Under the mast of a small driverless vehicle, a toothed belt drives the lifting screw. Design the cover that keeps fingers, dirt and floor litter out of it from below.

Datum: the underside of the motor plate, z = 0, with the larger pulley's shaft at the origin and the motor's shaft 114 mm away.
- The belt's back runs at radius 33 round the larger pulley, which has no flanges.
- The motor pulley's flanges have a radius of 19.
- The pulleys end 23 mm below the plate, the motor's shaft 24 mm.
- A brake of 71 mm diameter round the larger shaft reaches 2 mm below the plate.
- The plate has two M5 threads, 100 mm apart, on a line 42 mm from the larger shaft towards the motor.
- To tension the belt, plate and cover shift up to 2 mm away from the larger shaft.
- The cover must end within 34 mm of the plate, to clear the floor.

Yearly need: 80.

A closed cup is the simplest shape that shuts the belt in from below. It is sintered in PA12, with walls and floor 2.5 mm thick and no tool.

The outline wraps both pulleys, with outside radii of 40 and 24 mm. Inside, that leaves over 4 mm to the belt and 2.5 mm to the motor pulley's flanges. The cup is 28 mm deep, so its floor lies 2.5 mm under the pulleys. A belt that creeps down the flangeless pulley is caught there while most of its width is still engaged.

Two lugs, 7 mm thick, take the screws. The rim stays 1 mm short of the plate, so only the lugs bear.

Round the brake the rim is 2 mm lower, so that it ends 1 mm below the brake and passes under it. At full height it would pass beside the brake with 2 mm, and the full tensioning shift would use all of that, which leaves nothing for the few tenths that a sintered part strays. Rim and brake still stand within about 3 mm of each other, so no finger gets in between.

CAD program (CadQuery, mm):

```python
"""Belt guard. A cup that shuts the belt and both pulleys in from below.

Here z = 0 is the cup's underside, and the motor plate's underside lies at z = 28.
The larger pulley's shaft stands at x = 0, y = -16, and the motor's lies from it towards -y."""

import cadquery as cq
from math import asin, cos, degrees, pi, radians, sin


class Tube:
    """A mast extrusion, as it stands lowered."""

    def __init__(self, w, r, wall, foot, top, collar, rib):
        self.w, self.r, self.wall = w, r, wall
        self.foot, self.top = foot, top
        self.collar, self.rib = collar, rib


TUBES = [Tube(186, 73, 8, 82, 975, 47, 14.5), Tube(154, 57, 5, 112, 1033, 10, 14.5), Tube(116, 32, 5, 130, 1042, 10, 12.5), Tube(82, 8, 4, 148, 1158, 0, 12.5)]
COLUMN_FOOT_T = 12
COLUMN_FOOT_Z = TUBES[0].foot - COLUMN_FOOT_T
SCREW_Y = -16
MOTOR_PLATE_T = 6
GUARD_Z, GUARD_T, GUARD_RS, GUARD_EAR, GUARD_SCREWS = 36, 2.5, (40, 24), 7, [(-50, -58), (50, -58)]
GUARD_DIP, GUARD_DIP_FROM = 2, 10  # how much lower the rim is round the brake, and how far on the motor's side of the shaft that starts


class Belt:
    """A round-tooth timing belt on two pulleys."""

    def __init__(self, pitch, width, teeth, first, second, flange):
        self.pitch, self.width, self.teeth = pitch, width, teeth
        self.first, self.second, self.flange = first, second, flange

    def radii(self):
        return [n * self.pitch / (2 * pi) for n in (self.first, self.second)]

    def centres(self):
        r1, r2 = self.radii()
        c = self.teeth * self.pitch / 2
        for _ in range(8):
            a = asin((r1 - r2) / c)
            c = (self.teeth * self.pitch - r1 * (pi + 2 * a) - r2 * (pi - 2 * a)) / (2 * cos(a))
        return c


LIFT_BELT = Belt(5, 15, 76, 40, 20, 1.5)
LIFT_MOTOR_Y = SCREW_Y - LIFT_BELT.centres()
CLEARANCE = {3: 3.4, 4: 4.5, 5: 5.5, 6: 6.6, 8: 9}


def polar(r, angles, x=0, y=0):
    return [(x + r * cos(radians(a)), y + r * sin(radians(a))) for a in angles]


def guard_outline(inset=0, z=0):
    flank = degrees(asin((GUARD_RS[0] - GUARD_RS[1]) / (SCREW_Y - LIFT_MOTOR_Y)))
    large, small = (r - inset for r in GUARD_RS)
    large_right, large_top, large_left = polar(large, (-flank, 90, 180 + flank), 0, SCREW_Y)
    small_left, small_bottom, small_right = polar(small, (180 + flank, 270, -flank), 0, LIFT_MOTOR_Y)
    return (
        cq.Workplane("XY", origin=(0, 0, z))
        .moveTo(*large_right)
        .threePointArc(large_top, large_left)
        .lineTo(*small_left)
        .threePointArc(small_bottom, small_right)
        .close()
    )


top = COLUMN_FOOT_Z - MOTOR_PLATE_T - GUARD_Z
ears = (
    cq.Workplane("XY", origin=(0, 0, top))
    .pushPoints([(0, GUARD_SCREWS[1][1])])
    .slot2D(2 * GUARD_SCREWS[1][0] + 16, 16)
    .pushPoints(GUARD_SCREWS)
    .circle(CLEARANCE[5] / 2)
    .extrude(-GUARD_EAR)
)
# the rim passes under the brake when the belt is tensioned
dip = cq.Workplane("XY", origin=(0, SCREW_Y - GUARD_DIP_FROM, top - 1 - GUARD_DIP)).box(
    2 * GUARD_RS[0] + 2, GUARD_DIP_FROM + GUARD_RS[0] + 1, GUARD_DIP + 2, centered=(True, False, False)
)
guard = (
    guard_outline()
    .extrude(top - 1)
    .union(ears)
    .cut(guard_outline(GUARD_T, GUARD_T).extrude(top))
    .cut(dip)
)

result = guard
```
